Holding a 90 g device on a car's dashboard is this part's whole job. Its upper side joins a foam pad 58 mm across and 2 mm thick; its lower side meets bare, slightly grained plastic at -20 to 70 °C. A 5 g shock pulls sideways with 4.4 N, about 22 mm above the dashboard. The owner must be able to peel the device off by hand, without residue, and stick it down again many times. Its edge can be seen, so it should not catch the eye. One goes on each of 20,000 devices a year.

A permanent tape would fail on the first removal. Clear polyurethane gel holds by its own tack, peels off whole and sticks again, and its edge hardly shows. An adhesive back keeps it on the pad when the dashboard side lets go. It is die cut between two release liners.

At 58.5 mm across it still covers the pad when laid 0.25 mm off centre. Its 2,690 mm² see 1.6 kPa of shear from the shock. The tipping moment, 4.4 x 22 = 97 N·mm, adds about 4.9 kPa of pull at the edge. Both are low for a tacky gel, but grain, dust and heat reduce the contact, so the hold must be tested on real dashboards. The disc is 0.5 mm thick.

The model, in build123d:

```python
"""Adhesive disc."""

from build123d import *

FILM_D, FILM_T = 58.5, 0.5
d = FILM_D
thick = FILM_T
hole = 0

with BuildPart() as flat:
    with BuildSketch():
        Circle(d / 2)
        if hole:
            Circle(hole / 2, mode=Mode.SUBTRACT)
    extrude(amount=thick)

result = flat.part
```
